One finger of a robot's gripper is swung by a worm through 58 degrees, slowly and for seconds at a time, in grease. The wheel wanted here turns on a 5 mm pin 27.5 mm from the axis of the worm, which is right-handed with one start, module 1.5 and 17.5 mm pitch diameter, and whose thread crest points at the pin when the jaws are shut. It sits between two finger cranks 14 mm apart and drives them through 4 mm dowels, 9.5 mm to each side of the pin on the line to the worm in that position. At the motor's full torque it carries 60 N m when its finger alone is blocked; 60 a year.

The distance gives a pitch diameter of 37.5 mm, so 25 teeth. There 60 N m is 3.2 kN, and on a rim 12 mm wide about 470 MPa in bending. Bronze takes about 100, so the wheel is 31CrMoV9. Nitriding needs no quench, and the hobbed teeth keep their shape. Steel on steel is acceptable only because the motion is slow, short and greased; its wear needs a life test.

The finger swings 58 degrees, so a full wheel would waste room and weight. I keep eight teeth, which cover the swing with nearly two pitches to spare at each end. The rest is a smooth hub. The rim is throated to wrap the worm and touch it along a line, and a tooth gap faces the crest when the jaws are shut.

The hub is 14 mm wide and fills the space between the cranks, while the rim stays 1 mm clear of each. Two 7 mm holes lighten it. It is turned, milled to the sector, reamed and hobbed.

CAD program (FreeCAD, mm):

```python
"""Large right worm wheel."""

import math
import FreeCAD as App
import Part
from FreeCAD import Vector

PIN_TIGHT = 0.02
PIVOT = 27.5
MODULE = 1.5
TEETH = 25
WHEEL = 7
PIN = 5
DOWEL = (4, 9.5)
CRANK_HUB = 13.5
SWING = 58
RIM = (41.4, 6)
SECTOR_SPARE = 27
WHEEL_BACKLASH = 0.1
RIM_SHIFT = 0.5
WHEEL_WINDOW = (7, 8)
Z = Vector(0, 0, 1)
SIDES = (1, -1)

WORM_D = 2 * PIVOT - MODULE * TEETH
LEAD_ANGLE = math.degrees(math.atan(MODULE / WORM_D))
THROAT_RADIUS = WORM_D / 2 - MODULE


def polar(r, angle, z=0):
    return Vector(r * math.cos(math.radians(angle)), r * math.sin(math.radians(angle)), z)


def bore(x, y, d):
    return Part.makeCylinder(d / 2, 2 * WHEEL, Vector(x, y, -WHEEL))


def worm_wheel_blank():
    hub = 2 * CRANK_HUB - 0.4
    half = [(PIN + 0.02, WHEEL), (hub, WHEEL), (hub, RIM[1]), RIM]
    corners = [(d, -z) for d, z in half] + half[::-1]
    points = [Vector(d / 2, 0, z) for d, z in corners]
    section = Part.Face(Part.makePolygon(points + points[:1]))
    return section.revolve(Vector(0, 0, 0), Z, 360)


def throat_half(shift):
    """How far off a worm wheel's middle the worm's thread has curved away by this profile shift."""
    touch = (WORM_D + MODULE) / 2
    return math.sqrt(touch ** 2 - (touch - shift * MODULE) ** 2)


def wheel_gap(z, shift):
    """The section at z of a worm wheel's tooth gap on +x."""
    pitch_r = MODULE * TEETH / 2
    base = pitch_r * math.cos(math.radians(20))
    root = pitch_r + (shift - 1.25) * MODULE
    tip = RIM[0] / 2 + 0.3
    wide = math.pi * MODULE / 2 + WHEEL_BACKLASH - 2 * shift * MODULE * math.tan(math.radians(20))
    lean = z * math.tan(math.radians(LEAD_ANGLE))

    def involute(r):
        a = math.acos(min(base / r, 1))
        return math.tan(a) - a

    def at(r, side):
        turn = (lean + side * wide / 2) / pitch_r + side * (involute(r) - involute(pitch_r))
        return polar(r, math.degrees(turn), z)

    radii = [root + (tip - root) * k / 4 for k in range(5)]
    up = [at(r, -1) for r in radii]
    down = [at(r, 1) for r in reversed(radii)]
    up_curve, down_curve = Part.BSplineCurve(), Part.BSplineCurve()
    up_curve.interpolate(up)
    down_curve.interpolate(down)
    return Part.Wire([
        up_curve.toShape(),
        Part.LineSegment(up[-1], down[0]).toShape(),
        down_curve.toShape(),
        Part.LineSegment(down[-1], up[0]).toShape(),
    ])


def sector_outline(hand):
    """A worm wheel keeps its teeth only where they meet the worm. The rest is a smooth hub."""
    far, pitch, phase = MODULE * TEETH, 360 / TEETH, (1 + hand) / 4
    start, end = ((round(a / pitch - phase) + phase) * pitch for a in (-SWING - SECTOR_SPARE, SECTOR_SPARE))  # both ends lie in a gap
    fillet = 2.2
    reach = CRANK_HUB + fillet
    tuck = math.degrees(math.asin(fillet / reach))

    def root_fillet(angle, side):
        """The points on the sector's side, halfway round the fillet and on the hub."""
        centre = polar(hand * reach, angle + side * tuck)
        on_side = polar(hand * math.sqrt(reach ** 2 - fillet ** 2), angle)
        on_hub = polar(hand * CRANK_HUB, angle + side * tuck)
        middle = centre + (on_side + on_hub - centre * 2).normalize() * fillet
        return on_side, middle, on_hub

    side_1, middle_1, hub_1 = root_fillet(start, -1)
    side_2, middle_2, hub_2 = root_fillet(end, 1)
    corners = [polar(hand * far, start + (end - start) * k / 3) for k in range(4)]
    points = [side_1] + corners + [side_2]
    edges = [Part.LineSegment(a, b).toShape() for a, b in zip(points, points[1:])]
    edges += [
        Part.Arc(side_2, middle_2, hub_2).toShape(),
        Part.Arc(hub_2, polar(-hand * CRANK_HUB, (start + end) / 2), hub_1).toShape(),
        Part.Arc(hub_1, middle_1, side_1).toShape(),
    ]
    return Part.Face(Part.Wire(edges))


hand = -1

sections = []
for k in range(-2, 3):
    shift = RIM_SHIFT * k * k / 4
    sections.append(wheel_gap(math.copysign(throat_half(shift), k), shift))
gap = Part.makeLoft(sections, True, False, False, 8)
for s in SIDES:  # beside the throat the teeth run straight out
    ends = [wheel_gap(s * z, RIM_SHIFT) for z in (throat_half(RIM_SHIFT), WHEEL)]
    gap = gap.fuse(Part.makeLoft(ends, True, False, False, 8))

sector = sector_outline(hand)
sector.translate(Vector(0, 0, -WHEEL))
wheel = worm_wheel_blank().common(sector.extrude(Vector(0, 0, 2 * WHEEL)))
wheel = wheel.cut(Part.makeTorus(PIVOT, THROAT_RADIUS))
for k in range(TEETH):
    wheel = wheel.cut(gap.rotated(Vector(0, 0, 0), Z, (k + 0.5) * 360 / TEETH))
for s in SIDES:
    wheel = wheel.cut(bore(s * DOWEL[1], 0, DOWEL[0] - PIN_TIGHT))
    wheel = wheel.cut(bore(0, s * WHEEL_WINDOW[1], WHEEL_WINDOW[0]))

result = wheel
Part.show(result)
```
